Stray voltage on a generator's shaft would send current through the thrust bearing and pit it. The bearing's steel disc is therefore insulated from the collar above it, but six M12 screws still join the two. Each needs an insulator that keeps it at least 2 mm from the collar.

Take the collar's upper face as datum. The screw comes from above through an 18 mm hole that goes 93 mm down, to an insulating sheet on the disc. Its washer is 24 across and must be insulated from the collar too. Round each screw there is a clear circle of 50 on the upper face.

With the rotor jacked up, the 37 kg disc hangs from the six screws. The screws' clamping must last 25 years in oil at up to 55 °C, at up to 1,200 r/min. That makes 300 a year.

The screw could touch the collar in two places: along the hole and under its washer. One flanged bush covers both.

The shank is 17.6 outside and 12.5 inside, which leaves a wall of 2.55 against the 2 asked for. It has 0.4 of play in the hole and 0.5 on the screw, so it goes in by hand. It is 92 long in a hole of 93. The head therefore always seats on the collar, and the shank never props it up on the sheet below.

The head is 28 across and 6 thick. From a centred washer's edge, current must creep 2 out and 6 down to the collar.

G10 laminate insulates, stands hot oil and creeps little under a clamped screw, where a soft plastic would let it slacken. The hanging disc adds only 37·9.81/6 = 60 N a screw. The bush is turned from tube, with a 1 mm chamfer to lead it in.

The model, in CadQuery:

```python
"""Bolt bush."""

import cadquery as cq

EDGE = 1
JOURNAL_TOP = 300
MIRROR_Z = 172
MIRROR_T = 33
SHIM_T = 2
COLLAR_Z = MIRROR_Z + MIRROR_T + SHIM_T
BUSH_D = 18
BUSH_BORE = 12.5
BUSH_HEAD_D = 28
BUSH_HEAD_T = 6
BUSH_L = JOURNAL_TOP - COLLAR_Z - 1
BUSH_PLAY = 0.4

result = (
    cq.Workplane("XY")
    .circle(BUSH_HEAD_D / 2)
    .extrude(BUSH_HEAD_T)
    .faces("<Z")
    .workplane()
    .circle((BUSH_D - BUSH_PLAY) / 2)
    .extrude(BUSH_L)
    .faces("<Z")
    .edges()
    .chamfer(EDGE)
    .faces("<Z")
    .workplane()
    .hole(BUSH_BORE)
)
```
